Between the folding joint and the motor of a spraying drone runs a straight member that carries 145 N of lift at most, 443 mm from its inner end, with the motor's leads inside it. The joint's clamp collar, 35.1 mm in bore, grips the first 55 mm and has an M3 screw in each side at 32 mm; the motor's clamp, 35 mm in bore, grips from 345 to 387 mm and has a 5 mm peg pointing up from below at 373 mm; the screws and the peg must hold the rotor upright. It should be as light as possible, since it swings with the arm, and has to stand spray and knocks; the yearly need is 18,000.

Low weight and a round grip at both ends lead to a thin tube, 35 mm outside with a 1 mm wall. It is sawn to 387 mm, drilled in one jig and anodised, and weighs about 116 g.

Bending is greatest where it leaves the collar: 145 N x 388 mm = 56 N m, which gives 64 MPa. 6061 would bear that too. I choose 7075-T6 because its higher yield makes so thin a wall harder to dent, under the clamps or in a knock. Carbon would be stiffer for its weight but costs more.

Two 3.2 mm holes at 32 mm take the tips of the side screws. They lie level with the axis, where the lift hardly stresses the tube. A 5.1 mm hole in the underside at 373 mm takes the motor's peg. Since one jig drills all three, the rotor stands square to the joint without being set by eye.

The part in build123d (millimetres):

```python
"""Outer arm. z runs outward, x downward."""

import math
from build123d import *

RIVET_D = 5
RIVET_SINK = 6.7
ROTOR_R = 824
OUTER_D, OUTER_BORE, OUTER_FROM, OUTER_TO = 35, 33, 381, 768
FOLD_R = 365
TUBE_SEAT = OUTER_FROM - FOLD_R
COLLAR_PEG_X = 48
PEG_HOLE = 3.2
CLOCK_X, CLOCK_D = -70, 5  # a peg in the saddle enters the tube, and sets the rotor upright
Z = Vector(0, 0, 1)
CUT = Mode.SUBTRACT


def tan(degrees):
    return math.tan(math.radians(degrees))


def cos(degrees):
    return math.cos(math.radians(degrees))


def sin(degrees):
    return math.sin(math.radians(degrees))


def polar(radius, angle, z=0):
    return Vector(radius * cos(angle), radius * sin(angle), z)


def outline(points, plane=Plane.XY, radius=0):
    """Sketch: a polygon with rounded corners."""
    points = [tuple(p)[:2] for p in points]
    if sum(a[0] * b[1] - a[1] * b[0] for a, b in zip(points, points[1:] + points[:1])) < 0:
        points.reverse()
    with BuildSketch(plane) as sketch:
        Polygon(*points, align=None)
        if radius:
            fillet(sketch.vertices(), radius)
    return sketch.sketch


def cone(d, at, length, axis=Z, draft=0):
    """A round that narrows by draft along its axis."""
    plane = Plane(at, z_dir=axis)
    return Solid.make_cone(d / 2, d / 2 - length * tan(draft), length, plane) if draft else Solid.make_cylinder(d / 2, length, plane)


def sunk_holes(tube_d, holes, d, sink):
    """Feature: countersunk holes at (height, angle) in the wall of a tube along z."""
    drill = Solid.revolve(outline([(4, 0), (4, d / 2), ((tube_d - sink + d) / 2, d / 2), (tube_d / 2 + 1, sink / 2 + 1), (tube_d / 2 + 1, 0)], Plane.XZ).face(), 360, Axis.X)
    for z, angle in holes:
        add(Pos(0, 0, z) * Rot(0, 0, angle) * drill, mode=CUT)


def tube(d, bore, length, holes=()):
    """A length of tube along z, with holes for rivet nuts."""
    with BuildPart() as part:
        with BuildSketch():
            Circle(d / 2)
            Circle(bore / 2, mode=CUT)
        extrude(amount=length)
        sunk_holes(d, holes, RIVET_D, RIVET_SINK)
    return part.part


OUTER_HOLES = [*[(PEG_HOLE, COLLAR_PEG_X - TUBE_SEAT, a) for a in (90, 270)], (CLOCK_D + 0.1, ROTOR_R + CLOCK_X - OUTER_FROM, 0)]

with BuildPart() as part:
    add(tube(OUTER_D, OUTER_BORE, OUTER_TO - OUTER_FROM))
    add([cone(d, (0, 0, z), OUTER_D, polar(1, a)) for d, z, a in OUTER_HOLES], mode=CUT)

result = part.part
```
